- Floor for the computers in a running robot's chest, above its battery.
- Datum: centre of the torso, at the height of the side screws; y backward.
- Torso sides at x ±98: M3 screws at y ±44 and ±70.
- On top, boxes with M4 threads: computers at x ±68, y −57 and 37; back-up battery at x 0, y −58 and 6; inertial unit at x ±12, y 34. Together 2 kg.
- Beneath: battery top at z −8.5. Two foam pads at x ±50, 9.5 mm thick when squeezed, hold it down with about 100 N.
- Battery socket: seat at z −4, M4 threads at x ±17, y 61.
- Front latch: two M4 screws at x ±18, y −78.
- Cables and air must pass between y 53 and the back panel, whose inner face is at y 78.
- One a robot, 30 a year.

The edge threads set the thickness: 8 mm of 6061 gives the M3 and M4 holes enough metal on both sides. The boxes weigh only 2 kg, so the middle can be thinner.

A pocket milled from below leaves 3 mm there. Its ceiling lies at z 1, which is 9.5 mm above the battery, just the room that the squeezed pads need. The front rim stays 16 mm deep for the latch's threads, which are 9 mm deep.

Behind, three notches open to the rear edge let cables drop in sideways with their plugs on, and let air rise. The two full-thickness tongues between them carry the battery socket at the required height.

The boxes are screwed from below through 4.5 mm holes, so they go on at the bench before the shelf slides into the torso.

The part in build123d (millimetres):

```python
"""Torso shelf. x and y are the brief's; the brief's z = 0 is z = 202 here."""

from functools import cache
from build123d import *

LEFT, RIGHT = 1, -1
SIDES = {LEFT: "left", RIGHT: "right"}
PITCH = {2: 0.4, 2.5: 0.45, 3: 0.5, 4: 0.7, 5: 0.8, 6: 1, 8: 1.25, 10: 1.5}
TAP_DRILL = {2: 1.6, 2.5: 2.05, 3: 2.5, 4: 3.3, 5: 4.2, 6: 5, 8: 6.8, 10: 8.5}
CLEARANCE = {2: 2.4, 2.5: 2.9, 3: 3.4, 4: 4.5, 5: 5.5, 6: 6.6, 8: 9}
DRILL_POINT = 0.3  # of the diameter, at 118 degrees
TORSO_HALF, TORSO_DEEP, TORSO_TOP = 108, 78, 522  # half width, half depth of the frame, top
SIDE_THICK = 10
PLATE_THICK = 8
INNER_HALF = TORSO_HALF - SIDE_THICK
LEVELS = {"shelf": 198, "deck": 340, "roof": TORSO_TOP - PLATE_THICK}  # undersides
LEVEL_SCREWS = (-70, -44, 44, 70)
CABLE_DUCT_Y = 66  # behind the battery and the computers
PACK = (180, 124, 106)
BATTERY_FRONT = (195, 8, 110)
PACK_Y = -TORSO_DEEP - 2 + BATTERY_FRONT[1]  # the pack's front
BLADE_ROOM = 1
SHELF_THICK = 3  # under its boxes
LATCH_SCREWS = [(-18, 0), (18, 0)]
COMPUTER, COMPUTER_AT = (44, 110, 110), (68, -10)
BRIDGE_PACK, BRIDGE_PACK_AT = (76, 80, 82), (0, -26)
IMU, IMU_AT = (40, 36, 20), (0, 34)
BATTERY_SOCKET = (50, 16, 24)
BATTERY_SOCKET_AT = (0, PACK_Y + PACK[1] + BLADE_ROOM + BATTERY_SOCKET[1] / 2)
X = Vector(1, 0, 0)
Y = Vector(0, 1, 0)
TOP = Plane.XY
FRONT = Plane.XZ
CUT = Mode.SUBTRACT


def facing(origin, z, x=None, side=LEFT):
    """A frame whose z looks out of a face; for the right side it is mirrored in x."""
    x = x if x is not None else (Y if abs(Vector(z).X) > 0.9 else X)
    origin, z, x = (Vector(side * v.X, v.Y, v.Z) for v in map(Vector, (origin, z, x)))
    return Plane(origin, x_dir=x, z_dir=z).location


def rounded(corners, radius=0):
    """A polygon with round corners; a third number is that corner's own radius."""
    with BuildSketch() as sketch:
        with BuildLine():
            Polyline(*[c[:2] for c in corners], close=True)
        make_face()
        for c in corners:
            if r := c[2] if len(c) > 2 else radius:
                fillet(sketch.vertices().sort_by_distance((*c[:2], 0))[0], r)
    return sketch.sketch


def box(u0, u1, v0, v1, radius=0):
    return rounded([(u0, v0), (u1, v0), (u1, v1), (u0, v1)], radius)


def pad(plane, sketch, start, end, mode=Mode.ADD):
    """Extrudes a sketch between two levels of a plane."""
    plane = (Plane(plane) if isinstance(plane, Location) else plane).offset(min(start, end))
    extrude(plane * sketch, abs(end - start), dir=plane.z_dir, mode=mode)


def turned(profile):
    """The solid of a profile (r, z) about z; a third number chamfers that corner."""
    points = []
    for before, (r, z, *size), after in zip(profile[-1:] + profile, profile, profile[1:] + profile[:1]):
        corner = Vector(r, z)
        points += [corner + (Vector(*p[:2]) - corner).normalized() * size[0] for p in (before, after)] if size else [corner]
    with BuildPart() as body:
        with BuildSketch(FRONT):
            with BuildLine():
                Polyline(*points, close=True)
            make_face()
        revolve(axis=Axis.Z)
    return body.part


def cut_at(frame, points, profile):
    tool = turned(profile)
    add([frame * Pos(*p) * tool for p in points], mode=CUT)


def drill(frame, points, d, depth, sink=None, blind=False, lead_in=0):
    """Holes down from a frame: plain, counterbored by sink (across, deep), or with a chamfered mouth."""
    mouth = [(sink[0] / 2, 0), (sink[0] / 2, -sink[1]), (d / 2, -sink[1])] if sink else [(d / 2 + lead_in, 0), (d / 2, -lead_in)][:1 + bool(lead_in)]
    cut_at(frame, points, [(0, 0), *mouth, (d / 2, -depth), (0, -depth - blind * DRILL_POINT * d)])


def tap(frame, points, thread, depth, blind=True):
    """Tapped holes; a blind one is drilled three pitches deeper."""
    core, floor = TAP_DRILL[thread] / 2, -depth - 3 * PITCH[thread]
    rest = [(core, -depth), (core, floor), (0, floor - 2 * core * DRILL_POINT)] if blind else [(0, -depth)]
    cut_at(frame, points, [(0, 0), (thread / 2, 0), (thread / 2, -depth), *rest])


def unit_points(size, at=(0, 0)):
    """The two screws that hold a bought box from below."""
    across = size[0] > size[1]
    reach = max(size[:2]) / 2 - 8
    return [(at[0] + way * reach * across, at[1] + way * reach * (not across)) for way in (-1, 1)]


SHELF_UNITS = [("Computer", COMPUTER, (side * COMPUTER_AT[0], COMPUTER_AT[1])) for side in SIDES] + [("Bridging battery", BRIDGE_PACK, BRIDGE_PACK_AT), ("Inertial unit", IMU, IMU_AT)]


def cross_plate(level):
    """A plate between the sides, with the threads in its edges."""
    z = LEVELS[level]
    pad(TOP, box(-INNER_HALF, INNER_HALF, -TORSO_DEEP, TORSO_DEEP), z, z + PLATE_THICK)
    for side in SIDES:
        tap(facing((INNER_HALF, 0, z + PLATE_THICK / 2), X, side=side), [(y, 0) for y in LEVEL_SCREWS], 3, 8)


def thinned(level, units, rim=13):
    """Pockets the underside of a shelf, drills it for its boxes, and opens the ways for cables and air."""
    z = LEVELS[level]
    pad(TOP, box(rim - INNER_HALF, INNER_HALF - rim, 16 - TORSO_DEEP, 43, 9), z, z + PLATE_THICK - SHELF_THICK, CUT)
    for left, right in ((-84, -30), (-12, 12), (30, 84)):
        pad(TOP, box(left, right, CABLE_DUCT_Y - 13, TORSO_DEEP + 10, 6), z, z + PLATE_THICK, CUT)
    drill(Pos(0, 0, z + PLATE_THICK), [p for _, size, at in units for p in unit_points(size, at)], CLEARANCE[4], PLATE_THICK)


@cache
def make_torso_shelf():
    z = LEVELS["shelf"]
    with BuildPart() as shelf:
        cross_plate("shelf")
        thinned("shelf", SHELF_UNITS)
        drill(Pos(0, 0, z + PLATE_THICK), unit_points(BATTERY_SOCKET, BATTERY_SOCKET_AT), CLEARANCE[4], PLATE_THICK)
        tap(facing((0, -TORSO_DEEP, z + PLATE_THICK / 2), -Y), LATCH_SCREWS, 4, 9)
    return shelf.part


result = make_torso_shelf()
```
